This part carries the finger drives of a child's powered hand on its frame, a 5 mm steel plate whose top edge runs from x = -18.5 to 24.5 mm. Datum: that edge at the plate's back face, y toward the palm, z toward the fingertips. Index, middle and ring drives sit at z = 2.4, 5.4 and 2.4; their 10 mm motors hang down at (-24.3, 1), (-6.5, -4.5) and (11.5, -4.5). Each has two M2 screws, 8.3 behind its motor and 3.3 to either side, and a 2 mm dowel 12.1 behind and 3.5 to the right. The little finger's post sits at z = 2.4 on M2 screws at (24.6, -15.2) and (24.6, -10.2). From the palm, M2 screws enter at x = -15.5 and 21, z = -5.6, and 4 mm studs at (-5, -10.6), (9.5, -10.6) and (2, -4.1). The knuckle seal, a foam tape 1 mm thick, runs round the part and the index motor from z = -0.4 to 2.1, and the hand's shells close on it. Gripping tips it backwards with 4.4 N m. Make 150 yearly.

Tipping decides the shape. Screws into the edge of a 5 mm plate have almost no lever against 4.4 N m, so the part hooks over the frame. An apron 2.6 mm thick runs down the palm face and takes two M3 screws 10.1 mm below the edge: 4.4 / 0.0101 / 2 = 220 N each. Two M2.5 screws from above hold it down, and a groove 0.6 mm deep locates it on the edge.

The top is a 3 mm plate with a 3 mm riser under the middle drive. Motors pass through 10.3 mm holes. The index motor hangs beyond the frame's end, and the plate is cut away at its outer palm side.

The apron has clearance holes for the two screws and three studs that come from the palm.

Milled 7075 keeps the thin apron stiff and light. It is cut from below and from above, and the apron's holes are drilled in a jig.

The part in build123d (millimetres):

```python
"""Knuckle bridge. The brief's datum, the frame's top edge at its back face, lies at y = -1.7, z = 72.6 here; x is the same."""

from build123d import *

INDEX_AT, MIDDLE_AT, RING_AT = (-24.3, -9, 85.5), (-6.5, -14.5, 88.5), (11.5, -14.5, 85.5)  # knuckle centres
KNUCKLES = (INDEX_AT, MIDDLE_AT, RING_AT)
LITTLE_X = 13.1  # little knuckle from the ring knuckle, on the same axle
WORM_Y = 8.3
MOTOR_D = 10
MOTOR_Z = -10.5
BLOCK_W = 11
BLOCK_R = 5.8
BLOCK_SCREWS = ((-3.3, 0), (3.3, 0))
BLOCK_DOWEL = (3.5, -3.8)
POST_SCREWS = (-2.4, 2.6)
DOWEL_HOLE = 2.02
GROOVE = 0.6
GROOVE_PLAY = 0.05
FRAME_Y, FRAME_T = -1.7, 5
FRAME_MID, FRAME_FRONT = FRAME_Y + FRAME_T / 2, FRAME_Y + FRAME_T
BRIDGE_TOP, BRIDGE_T = INDEX_AT[2] + MOTOR_Z, 3
BRIDGE_Z = BRIDGE_TOP - BRIDGE_T
APRON_T, APRON_Z, APRON_SCREWS = 2.6, 58.5, ((-12.4, 62.5), (17, 62.5))  # x, z
BRIDGE_BACK, BRIDGE_PALM, BRIDGE_CORNER = ((-28.6, -14.8), (0, -23), (28, -18)), FRAME_FRONT + APRON_T, 22.5
FRAME_LEFT = -18.5
HEAD_SCREWS = [x for x, _ in APRON_SCREWS]
PALM_SCREWS = ((-15.5, 67), (21, 67))
SEAM_Y = -0.5
HEAD_HOLE = 4.1
PAD_STUDS = ((-5, 62), (9.5, 62), (2, 68.5))
STUD_HEAD = 4
CLEAR = {1.6: 1.8, 2: 2.2, 2.5: 2.7, 3: 3.4, 4: 4.5}
SINK = {2: 4.5, 2.5: 5.6, 3: 6.7}  # ISO 10642 heads
UP = (Align.CENTER, Align.CENTER, Align.MIN)
Y = Vector(0, 1, 0)
Z = Vector(0, 0, 1)


def hole(at, way, d, depth, mouth=0.0, point=False):
    """Cuts a hole from at along way; mouth is the diameter of its 90 degree lead-in or countersink."""
    with Locations(Plane(at, z_dir=way)):
        Cylinder(d / 2, depth, align=UP, mode=Mode.SUBTRACT)
        if mouth:
            Cone(mouth / 2, d / 2, (mouth - d) / 2, align=UP, mode=Mode.SUBTRACT)
        if point:
            with Locations((0, 0, depth)):
                Cone(d / 2, 0, 0.18 * d, align=UP, mode=Mode.SUBTRACT)


def window(x0, x1, z0, z1, radius):
    with BuildSketch() as shape:
        with Locations(((x0 + x1) / 2, (z0 + z1) / 2)):
            RectangleRounded(x1 - x0, z1 - z0, radius)
    return shape.sketch


def slab(x0, x1, y0, y1, z0, z1):
    return Solid.make_box(x1 - x0, y1 - y0, z1 - z0, Plane((x0, y0, z0)))


MOTOR_AT = [(x, y + WORM_Y) for x, y, _ in KNUCKLES]
UNIT_SCREWS = [(x + dx, y + dy) for x, y, _ in KNUCKLES for dx, dy in BLOCK_SCREWS] + [(RING_AT[0] + LITTLE_X, RING_AT[1] + dy) for dy in POST_SCREWS]
UNIT_DOWELS = [(x + BLOCK_DOWEL[0], y + BLOCK_DOWEL[1], z + MOTOR_Z) for x, y, z in KNUCKLES]
RISER = MIDDLE_AT[2] - INDEX_AT[2]
MOTOR_HOLE, RISER_R = MOTOR_D + 0.3, MOTOR_D / 2 + 1.1
APRON_RIGHT, BRIDGE_TURN = 23.8, 20  # the outline leaves the index motor so many degrees left of its front


def bridge_outline():
    """The bridge and the index motor together, round which the knuckle seal runs."""
    (_, left), _, (right, _) = BRIDGE_BACK
    (x, y), r = MOTOR_AT[0], MOTOR_D / 2
    with BuildSketch() as outline:
        with BuildLine():
            ThreePointArc(*BRIDGE_BACK)
            Polyline(BRIDGE_BACK[2], (right, SEAM_Y), (BRIDGE_CORNER, BRIDGE_PALM), (x + r, BRIDGE_PALM), tangent := Vector(x, y) + Vector(0, r).rotate(Axis.Z, BRIDGE_TURN))
            RadiusArc(tangent, (x - r, y), -r)
            Polyline((x - r, y), (x - r, left + 1.8), BRIDGE_BACK[0])
        make_face()
    return outline.sketch


(ix, iy), (mx, my, _) = MOTOR_AT[0], MIDDLE_AT
with BuildPart() as bridge:
    extrude(Plane.XY.offset(APRON_Z) * bridge_outline(), BRIDGE_TOP - APRON_Z, dir=Z)
    add([slab(-40, 40, -30, FRAME_FRONT, 0, BRIDGE_Z), slab(-40, FRAME_LEFT, -30, 10, 0, BRIDGE_Z), slab(APRON_RIGHT, 40, -30, 10, 0, BRIDGE_Z)], mode=Mode.SUBTRACT)
    add(slab(-40, ix + 1, iy - 2.5, 10, 0, BRIDGE_TOP), mode=Mode.SUBTRACT)
    with BuildSketch(Plane.XY.offset(BRIDGE_TOP)):
        add(window(mx - BLOCK_W / 2, mx + BLOCK_W / 2, my - BLOCK_R, my + WORM_Y, 0.5))
        with Locations(MOTOR_AT[1]):
            Circle(RISER_R)
    extrude(amount=RISER)
    add(slab(ix, 30, FRAME_Y - GROOVE_PLAY, FRAME_FRONT, 0, BRIDGE_Z + GROOVE), mode=Mode.SUBTRACT)
    for x, y in MOTOR_AT:
        hole((x, y, BRIDGE_Z), Z, MOTOR_HOLE, 10)
    for x, y in UNIT_SCREWS:
        hole((x, y, BRIDGE_Z), Z, CLEAR[2], 10)
    for x, y in UNIT_SCREWS[2:4]:
        hole((x, y, BRIDGE_Z), Z, HEAD_HOLE, RISER)
    for x, y, _ in UNIT_DOWELS:
        hole((x, y, BRIDGE_Z), Z, DOWEL_HOLE, 10)
    for x in HEAD_SCREWS:
        hole((x, FRAME_MID, BRIDGE_TOP), -Z, CLEAR[2.5], 5, SINK[2.5])
    for x, z in APRON_SCREWS:
        hole((x, BRIDGE_PALM, z), -Y, CLEAR[3], APRON_T, SINK[3])
    for d, places in ((CLEAR[2] + 0.2, PALM_SCREWS), (STUD_HEAD + 0.6, PAD_STUDS)):
        for x, z in places:
            hole((x, BRIDGE_PALM, z), -Y, d, APRON_T)

result = bridge.part
```
